When a printer's head reaches the left end of its rail, a sensor must notice it 5 mm before the stop, and this part holds that sensor. The rail lies level on the upright rear face of a beam; a slot for M5 nuts runs along its centreline and on past its end. A rubber buffer, 24 mm across and 26 mm high, stands against the rail's end. At the stop the carriage's plastic cap is level with the rail's end, and its steel body, 44 mm wide and up to 30 mm off the beam, begins 13.5 mm further back. The sensor is an M8 x 1 cylinder, 45 mm long, with two thin nuts, looks up at the carriage's lower side, and needs a 0.8 mm gap. Its lower end hangs between the two runs of the head's drive belt: the outer run's teeth are 21 mm off the beam, and the inner run lies in a recess behind the beam's face. One per machine, 40 a year.

The only free place to screw it down is beyond the buffer, while the sensor belongs beside the carriage. So the part is a foot with an arm that reaches back past the buffer.

I cut it from 2 mm S235 by laser and bend it once, then coat it. The foot begins 26 mm beyond the rail's end, 2 mm clear of the buffer, and has two 5.5 mm holes at 36 and 56 mm, so it can't turn.

The flange stands out from the beam 31 mm below the centreline, 9 mm clear of the carriage's side. That leaves room for a nut on each side of the sheet, and these set the gap.

The sensor's 8.5 mm hole is 18.5 mm back from the rail's end: 13.5 mm to the steel at the stop, plus the 5 mm of warning. It lies 14 mm off the beam, well within the steel's height, and there the sensor clears the belt's outer run by 3 mm.

The model, in FreeCAD:

```python
"""X home bracket. The origin is on the beam's face, on the rail's centreline at its left end; x runs along the rail to the right, y down and z off the beam."""

import FreeCAD as App
import Part
from FreeCAD import Vector

Y = Vector(0, 1, 0)
Z = Vector(0, 0, 1)
CLEAR = {3: 3.4, 4: 4.5, 5: 5.5, 6: 6.6, 8: 9}
BLOCK_W = 44
BLOCK_L = 77.5
BLOCK_STEEL = 50.5
HOME_D = 8
HOME_L = 45
HOME_GAP = 0.8
HOME_EARLY = 5
HOME_T, HOME_FLANGE, HOME_ARM, HOME_SCREWS = 2, 31, (5, 23), (36, 56)  # the sheet; the flange, from the rail's centreline; the arm's edges, off the beam; the screws, from the rail's end
HOME_AT = Vector((BLOCK_STEEL - BLOCK_L) / 2 - HOME_EARLY, BLOCK_W / 2 + HOME_GAP, sum(HOME_ARM) / 2)


def drill(shape, points, way, d, depth):
    return shape.cut([Part.makeCylinder(d / 2, depth, p, way) for p in points])


def rounded(shape, middles, radius):
    """The shape with a radius at each of the edges with these middles."""
    edges = [e for e in shape.Edges if any(e.CenterOfMass.isEqual(m, 1e-4) for m in middles)]
    return shape.makeFillet(radius, edges)


def make_y_home_bracket():  # the opposite hand, which the printer's y axis uses; it is mirrored below. The arm reaches past the buffer, and its sensor sees the carriage's steel side
    foot, half = (HOME_SCREWS[0] - 10, HOME_SCREWS[1] + 10), HOME_T / 2
    width, middle = foot[1] - foot[0], sum(foot) / 2
    back = HOME_FLANGE + HOME_T

    # the folded sheet; the inside radius of its bend is one thickness
    plate = Part.makeBox(width, back + 9, HOME_T, Vector(foot[0], -9, 0))
    flange = Part.makeBox(width, HOME_T, HOME_ARM[1], Vector(foot[0], HOME_FLANGE, 0))
    bracket = plate.fuse(flange).removeSplitter()
    bracket = rounded(bracket, [Vector(middle, HOME_FLANGE, HOME_T)], HOME_T)
    bracket = rounded(bracket, [Vector(middle, back, 0)], 2 * HOME_T)

    end = HOME_AT.x - 10
    arm = Part.makeBox(foot[0] - end, HOME_T, HOME_ARM[1] - HOME_ARM[0], Vector(end, HOME_FLANGE, HOME_ARM[0]))
    arm = rounded(arm, [Vector(end, HOME_FLANGE + half, z) for z in HOME_ARM], 4)
    bracket = bracket.fuse(arm).removeSplitter()

    bracket = drill(bracket, [Vector(x, 0, 0) for x in HOME_SCREWS], Z, CLEAR[5], HOME_T)
    return drill(bracket, [HOME_AT], Y, HOME_D + 0.5, HOME_L)


result = make_y_home_bracket().mirror(Vector(0, 0, 0), Vector(1, 0, 0))
Part.show(result)
```
